A solar panel stands above the back of a wooden toy car, and this part carries it. Datum: the middle of a flat seat cut across the car's back, z square to the panel, x to the rear.

- Seat: the wood is 12 mm thick; the seat may be up to 25 long, with an end wall at each side. A screw can go in only at x = 0, since a motor lies behind.
- Panel: 111 x 58 mm, its back at z = 22, its middle at x = 11. Its back must not be drilled.
- Terminals: two posts, 6 mm in diameter and 4.5 long, hang from its back at x = 34, y = ±14. They should place the panel.
- Loads downward: 50 N on the panel over the seat's middle, x = 0; 30 N at a front corner, x = -41.5, y = 26.
- Years of sun on a window sill.
- 2,000 a year.

Since the panel can't be drilled, it is taped down with 1 mm foam tape, and the corner push decides the area. On a pad 48 mm square that push pries with about 0.12 MPa. So the top is a 50 mm square plate, 2 mm thick, centred under the panel at x = 11. Two forks in its rear edge, 6.3 mm wide, take the terminals and place the panel before it touches the tape.

The post is hollow, with 2 mm walls, and 20 x 11 mm at the foot. The corner push bends it there with roughly 30 x 41.5 / 494 + 30 x 26 / 320 = 5 MPa, far below what ASA carries. A screw inside the post passes through its 2.2 mm floor.

Gussets 1.5 mm thick stiffen the plate, one toward the rear and two across. The post widens upward by 1 degree, so that it releases from the mould. I choose black ASA because it stands years of sunlight.

The part in build123d (millimetres):

```python
"""Panel mount. Its origin lies on the plate's top, 21 above the brief's datum on the seat."""

import math
from build123d import *

LEAD_IN = 0.3  # chamfer round the plate's top and the foot's underside
SCREW_HOLE = 2.7
POST_X = 23
POST_Y = 14
POST_D = 6
MOUNT_AHEAD = 11  # the post, ahead of the panel's middle, so that its screw passes the motor
MOUNT_SIDE, MOUNT_T, MOUNT_R, MOUNT_H = 50, 2, 3, 21
GUSSET_T, GUSSET_H, GUSSET_TOE, GUSSET_SHORT, GUSSET_PITCH = 1.5, 9, 1, 3, 10  # under the plate, ending short of its edge
FORK_W = POST_D + 0.3
FOOT_L, FOOT_W, FOOT_R, FOOT_T, MOUNT_DRAFT, MOUNT_FILLET = 20, 11, 3, 2.2, 1, 0.5


def forked_square(side, radius, fork_w):
    """A square about the panel's middle, with a fork for each terminal."""
    with BuildSketch() as square:
        RectangleRounded(side, side, radius)
        with Locations((POST_X + side / 2, 0)), GridLocations(0, 2 * POST_Y, 1, 2):
            SlotCenterToCenter(side, fork_w, mode=Mode.SUBTRACT)
    return square.sketch


def post(inset, floor):
    """The post, or the room inside it: a rounded box that widens upward by the draft."""
    with BuildPart() as taper:
        for z in (floor - MOUNT_H, 0):
            grow = 2 * ((z + MOUNT_H) * math.tan(math.radians(MOUNT_DRAFT)) - inset)
            with BuildSketch(Plane.XY.offset(z)):
                RectangleRounded(FOOT_L + grow, FOOT_W + grow, FOOT_R + grow / 2)
        loft(ruled=True)
    return taper.part

def gusset(root, tip):
    """A drafted web along x that tapers from the span root at the plate to the span tip on the post."""
    with BuildPart() as web:
        for (start, end), depth in ((root, 0), (tip, GUSSET_H - GUSSET_TOE)):
            with BuildSketch(Plane.XY.offset(-MOUNT_T - GUSSET_TOE - depth)), Locations(((start + end) / 2, 0)):
                Rectangle(end - start, GUSSET_T - 2 * depth * math.tan(math.radians(MOUNT_DRAFT)))
        loft(ruled=True)
        extrude(web.faces().sort_by(Axis.Z)[-1], GUSSET_TOE, taper=-MOUNT_DRAFT)
    return web.part

reach = MOUNT_SIDE / 2 - GUSSET_SHORT
with BuildPart() as mount:
    with BuildSketch(), Locations((MOUNT_AHEAD, 0)):
        add(forked_square(MOUNT_SIDE, MOUNT_R, FORK_W))
    extrude(amount=-MOUNT_T)
    chamfer(mount.faces().sort_by(Axis.Z)[-1].edges(), LEAD_IN)
    add(post(0, 0))
    chamfer(mount.faces().sort_by(Axis.Z)[0].edges(), LEAD_IN)
    add(gusset((0, MOUNT_AHEAD + reach), (0, FOOT_L / 2)))
    with GridLocations(GUSSET_PITCH, 0, 2, 1):
        add(gusset((-reach, reach), (-FOOT_W / 2, FOOT_W / 2)), rotation=(0, 0, 90))
    fillet(mount.faces().filter_by(Axis.Z).sort_by(Axis.Z)[-2].inner_wires()[0].edges(), MOUNT_FILLET)
    room = post(MOUNT_T, FOOT_T)
    add(room.fillet(MOUNT_FILLET, room.faces().sort_by(Axis.Z)[0].edges()), mode=Mode.SUBTRACT)
    with Locations((0, 0, FOOT_T - MOUNT_H)):
        Hole(SCREW_HOLE / 2, FOOT_T)

result = mount.part
```
